The fan of a robot vacuum blows sideways, and its air has to reach a grille in the left rear wall without stirring through the electronics.
Origin on the floor under the centre of the body's rear arc, rear +y, left +x, in mm.
- Fan nozzle: ends at x 60, y 67 to 89, z 40 to 55. A chassis rib closes the space below it.
- Chassis floor: flat at z 26.5 out to x 117 and, behind y 75, to a slant from there to (93, 101); beyond that edge it steps down to z 16.5 and ends in a rim of inner radius 146, up to z 20.5. It may serve as one side of the duct.
- Grille: in a wall of inner radius 147, y 26 to 86.
- Bosses for 2.9 screws: (82, 68) and (104, 72), tops at z 57.5.
- On top it carries an optical switch, seat z 59.5, with two 2.9 screws at (69.5, 75) and (88.5, 75), and a coil spring, 6 x 20, lying along y at x 62, axis z 62.9, its rear end at y 88, pushing with 0.7 N.
- Build 100,000 a year.

Because the chassis floor can close the duct, I make only a roof and two side walls. The part is then an open trough upside down, in PC-ABS about 2 mm thick, and one core forms the whole passage.

The side walls spread from the nozzle toward the grille. The nozzle is 22 x 15 mm outside, so 330 mm² at most. The outlet is about 35 mm wide and 41 mm high, more than four times as much, so the air slows before it meets the holes and makes less noise there.

The outlet follows the grille's wall. Cut straight from (137, 38) to (118, 76), it would stop 5 to 9 mm short of that wall and leak into the body. So the roof and side walls run on to radius 144 at the foot, 2 mm clear of the chassis rim. As their ends lean by 3 degrees, 3 mm stay open to the grille's wall at the foot and 5 mm at the roof. A strip of soft foam, 5 mm thick and 12 mm wide, closes this. It is glued round the outside of the roof and side walls and stands 6 mm past their ends, which at 2 mm are too narrow to glue it on.

Beyond x 117 the chassis floor steps down, and side walls that ended at z 26.5 would hang 10 mm above it. There they have legs down to z 17.5. The legs keep about 1 mm clear of the step and of the lower floor, so that the part rests on the upper floor alone, and soft foam 2 mm thick on their edges fills that gap.

The inlet slips over the nozzle and the rib below it with room to spare: 2.5 mm above the nozzle, 1.5 to 2 mm on the front side of both and under 1 mm on the rear side. Strips of soft foam 4 mm wide, glued inside the inlet's edge, fill these gaps: 4 mm thick under the roof, 3 mm on the front side and 1 mm on the rear side.

Both open ends lean by 3 degrees, so the injection mould's halves shut on slopes and not on sliding faces.

The roof at z 59.5 is also the seat for the switch. Two bosses hang below it, so its screws find 7 mm of depth. A small trough on top holds the spring, with a wall behind its rear end.

CAD program (CadQuery, mm):

```python
"""Exhaust duct."""

from math import radians, tan
import cadquery as cq

SIDES = (1, -1)  # left, right
THIN = 2
DRAFT = 1
RIB_DRAFT = 0.6
ROOT_R, BOSS_R = 1, 0.6  # inside corners between walls, and at the roots of bosses
SHUT_OFF = 3
BOSS_D, PILOT_D, CLEAR_D = 6.4, 2.3, 3.3  # for 2.9 screws
NOZZLE_X, NOZZLE_Y = 60, (67, 89)
EXHAUST_TOP, EXHAUST_SCREWS = 59.5, [(82, 68), (104, 72)]
EXHAUST_INLET, EXHAUST_R = NOZZLE_X - 4.5, 144  # the outlet's foot stays 2 clear of the chassis's rim
TURRET_TAB_Y, TURRET_SPRING = 68, (62, EXHAUST_TOP + 3.4)
GATE_AT = (79, 75)
GATE_SCREWS = [(GATE_AT[0] + s * 9.5, GATE_AT[1]) for s in SIDES]
BUMPER_SPRING_L = 20
STEP_TOP, FLOOR_TOP = 26.5, 16.5  # the chassis's floor above and below its step


def lean(height, draft=DRAFT):
    return height * tan(radians(draft))


def level(z, x=0, y=0):
    return cq.Workplane("XY", origin=(x, y, z))


def walled(points, start, end, angle=DRAFT):
    """A drafted prism on a counterclockwise polygon, with mitred corners that a fillet can follow."""
    up = cq.Vector(0, 0, 1)
    count = len(points)
    foot = [cq.Vector(x, y, start) for x, y in points]
    inward = [up.cross((foot[(i + 1) % count] - foot[i]).normalized()) for i in range(count)]
    tip = []
    for i in range(count):
        a, b = inward[i - 1], inward[i]
        tip.append(foot[i] + (a + b) * (lean(end - start, angle) / (1 + a.dot(b))) + up * (end - start))
    sides = [[foot[i - 1], foot[i], tip[i], tip[i - 1]] for i in range(count)]
    faces = [cq.Face.makeFromWires(cq.Wire.makePolygon(loop, close=True)) for loop in [foot, tip, *sides]]
    return cq.Workplane(obj=cq.Solid.makeSolid(cq.Shell.makeShell(faces)))


def spring_cradle(x, seat, floor):
    """A trough in which the coil spring lies, with its end against the wall at y = seat."""
    block = level(floor, x, seat + (THIN - 7) / 2).rect(9.2, 7 + THIN).extrude(8, taper=RIB_DRAFT)
    trough = level(floor + 8, x, seat + (0.05 - 8) / 2).rect(6.6, 8.05).extrude(-7.6, taper=RIB_DRAFT)
    return block.cut(trough)


def exhaust_ends():
    """What lies between the exhaust duct's inlet and its outlet, which follows the grille's wall."""
    height = EXHAUST_TOP - STEP_TOP
    inside_wall = level(STEP_TOP).circle(EXHAUST_R).extrude(height, taper=SHUT_OFF)
    beyond_inlet = (
        level(STEP_TOP, (EXHAUST_INLET + 200) / 2)
        .rect(200 - EXHAUST_INLET, 400)
        .extrude(height, taper=SHUT_OFF)
    )
    return inside_wall.intersect(beyond_inlet)


def exhaust_legs():
    """The side walls beyond the chassis's step, about 1 clear of the step and of the lower floor; foam fills the gap."""
    foot = FLOOR_TOP + 1
    front = [(118, 39.6), (142, 37.7), (142, 39.7), (118, 41.6)]
    rear = [(117.7, 74.1), (125.5, 72.25), (125.5, 74.1), (117.3, 76.05)]
    legs = (
        level(STEP_TOP)
        .polyline(front).close()
        .polyline(rear).close()
        .extrude(foot - STEP_TOP, taper=RIB_DRAFT)
    )
    return legs.intersect(level(STEP_TOP).circle(EXHAUST_R - 0.1).extrude(foot - STEP_TOP, taper=RIB_DRAFT))


# Runs out past the outlet, where exhaust_ends trims it.
exhaust_plan = [
    (EXHAUST_INLET, NOZZLE_Y[0] - 3.6),
    (112, 40),
    (149.5, 37),
    (127.2, 73.8),
    (118, 76),
    (100, 92),
    (EXHAUST_INLET, NOZZLE_Y[1] + 3),
]
room_plan = [
    (NOZZLE_X - 8, NOZZLE_Y[0] - 1.8),
    (NOZZLE_X - 3, NOZZLE_Y[0] - 1.9),
    (112.5, 42.2),
    (145, 39.6),
    (126, 72),
    (116.8, 74.2),
    (99.2, 89.8),
    (NOZZLE_X - 8, NOZZLE_Y[1] + 0.8),
]

# A drafted room, with the floor rounded into the walls
room = walled(room_plan, STEP_TOP, EXHAUST_TOP - THIN).faces(">Z").edges().fillet(ROOT_R)

duct = (
    level(STEP_TOP)
    .polyline(exhaust_plan).close()
    .extrude(EXHAUST_TOP - STEP_TOP, taper=DRAFT)
    .intersect(exhaust_ends())
    .cut(room)
    .union(exhaust_legs())
    .cut(level(EXHAUST_TOP - THIN).pushPoints(EXHAUST_SCREWS).circle(CLEAR_D / 2).extrude(THIN))
    .union(spring_cradle(TURRET_SPRING[0], TURRET_TAB_Y + BUMPER_SPRING_L - 0.05, EXHAUST_TOP))
)

# Drafted posts, rounded into the floor that they stand on
boss_l = 8.5 - THIN
for x, y in GATE_SCREWS:
    boss = cq.Solid.makeCone(
        BOSS_D / 2,
        BOSS_D / 2 - lean(boss_l, RIB_DRAFT),
        boss_l,
        cq.Vector(x, y, EXHAUST_TOP - THIN),
        cq.Vector(0, 0, -1),
    )
    duct = duct.union(cq.Workplane(obj=boss))
duct = (
    duct.edges("%CIRCLE")
    .filter(lambda e: abs(e.radius() - BOSS_D / 2) < 1e-3 and abs(e.Center().z - (EXHAUST_TOP - THIN)) < 1e-3)
    .fillet(BOSS_R)
)

# Drafted holes for thread-forming screws, with a lead-in
pilot_r, pilot_end = PILOT_D / 2 + 0.03, EXHAUST_TOP - 7
pilot = (
    cq.Workplane("XZ")
    .polyline([
        (0, pilot_end),
        (pilot_r - lean(7, RIB_DRAFT), pilot_end),
        (pilot_r, EXHAUST_TOP - 0.4),
        (pilot_r + 0.4, EXHAUST_TOP),
        (0, EXHAUST_TOP),
    ])
    .close()
    .revolve(360, (0, 0, 0), (0, 1, 0))
)
for x, y in GATE_SCREWS:
    duct = duct.cut(pilot.translate((x, y, 0)))

result = duct
```
